Each of the mower's two free wheels needs an axle that stands out from a single side plate. Distances run outward from the plate's outer face. The plate is 3.42 mm thick, with a 20.1 mm hole, and both its sides are open to a spanner. The wheel's hub is 70 mm long, from 18 to 88 mm, and runs on two ball bearings of 20 mm bore with a spacer between their inner rings. The tyre's middle is at 63 mm, its tread 200 mm below the axle.

Design for 620 N on one wheel, three times that in a jolt, together with 310 N sideways at the tread. The wheel should come off without loosening the axle. Expect mud and washing. With two per robot, we need 40 a year.

The axle is a cantilever, worst at the hub's inner end, 18 mm out. The jolt gives 1,860 N × 45 mm = 84 N m, and the side force 310 × 200 mm = 62 N m. On the 19.95 mm journal that is 187 MPa, which suits C45 steel. It is turned from bar in two chuckings and zinc plated.

A flange 50 mm across and 6 mm thick spreads the moment over the thin plate. Two flats, 41 mm apart, hold it against turning. A 19.9 mm pilot centres it; being 3 mm long in a 3.42 mm plate, it lets the washer clamp the plate. An M16 thread follows for a locknut inside.

Outside the flange the shaft tapers to a 26 mm shoulder at 18 mm, against which the inner bearing ring sits. Journal and shoulder meet right at the worst section, where repeated jolts can start a crack from a sharp corner. So this corner has a radius of 0.6 mm, which the bearing's own 1 mm corner clears. The journal ends at 87.5 mm, half a millimetre inside the hub, so the outer nut clamps rings and spacer. That second M16 thread frees the wheel alone.

The part in build123d (millimetres):

```python
"""Stub axle."""

import math
from functools import cache
from build123d import *

CENTRE_D = 4  # centre holes
SIDES = (-1, 1)
STUB_FLANGE, STUB_FLANGE_T, STUB_SHOULDER, STUB_D, STUB_PLAY, STUB_THREAD_L = 50, 6, 26, 20, 0.05, 28
STUB_OFFSET, SUPPORT_HUB, STUB_PILOT, STUB_PILOT_L, STUB_FLATS = 18, 70, 20, 3, 41
STUB_FILLET = 0.6  # between journal and shoulder; the bearing's own 1 mm corner clears it
STANDING = (Align.CENTER, Align.CENTER, Align.MIN)


def turned(profile, mode=Mode.ADD):
    """Revolves an outline of (diameter, z) corners about z."""
    with BuildSketch(Plane.XZ) as section:
        Polygon(*[(d / 2, z) for d, z in profile], align=None)
    revolve(section.sketch, Axis.Z, mode=mode)


def centre_hole(z, inward):
    """60 degrees, for the tailstock."""
    turned([(0, z), (CENTRE_D, z), (0, z + inward * CENTRE_D / 2 / math.tan(math.radians(30)))], Mode.SUBTRACT)


RELIEF = {16: (13, 3), 20: (16.4, 4)}  # diameter and width of a thread's run-out groove


def relief(size, shoulder, toward):
    d, width = RELIEF[size]
    turned([(d, shoulder), (size, shoulder), (size, shoulder + toward * width), (d, shoulder + toward * width)], Mode.SUBTRACT)


STUB_JOURNAL_END = STUB_OFFSET + SUPPORT_HUB - 0.5
STUB_END = STUB_JOURNAL_END + STUB_THREAD_L - 2
STUB_WHEEL_SIDE = [(13, STUB_END), (16, STUB_END - 1.5), (16, STUB_JOURNAL_END), (STUB_D - 2, STUB_JOURNAL_END), (STUB_D - STUB_PLAY, STUB_JOURNAL_END - 1), (STUB_D - STUB_PLAY, STUB_OFFSET),
                   (STUB_SHOULDER, STUB_OFFSET), (STUB_SHOULDER, STUB_FLANGE_T + 6), (STUB_SHOULDER + 12, STUB_FLANGE_T), (STUB_FLANGE - 2, STUB_FLANGE_T), (STUB_FLANGE, STUB_FLANGE_T - 1)]
STUB_PLATE_SIDE = [(13, -STUB_THREAD_L), (16, 1.5 - STUB_THREAD_L), (16, -STUB_PILOT_L), (STUB_PILOT - 1.1, -STUB_PILOT_L), (STUB_PILOT - 0.1, 0.5 - STUB_PILOT_L), (STUB_PILOT - 0.1, 0), (STUB_FLANGE - 1, 0), (STUB_FLANGE, 0.5)]


@cache
def make_stub_axle():
    with BuildPart() as axle:
        turned([(0, -STUB_THREAD_L), *STUB_PLATE_SIDE, *STUB_WHEEL_SIDE[::-1], (0, STUB_END)])
        fillet([e for e in axle.edges().filter_by(GeomType.CIRCLE) if abs(e.center().Z - STUB_OFFSET) < 0.1 and e.radius < STUB_D / 2], STUB_FILLET)
        relief(16, STUB_JOURNAL_END, 1)
        relief(16, -STUB_PILOT_L, -1)
        with Locations(*[(0, s * (STUB_FLATS + 10) / 2, 0) for s in SIDES]):
            Box(STUB_FLANGE, 10, STUB_FLANGE_T, align=STANDING, mode=Mode.SUBTRACT)  # spanner flats
        centre_hole(STUB_END, -1)
    return axle.part


result = make_stub_axle()
```
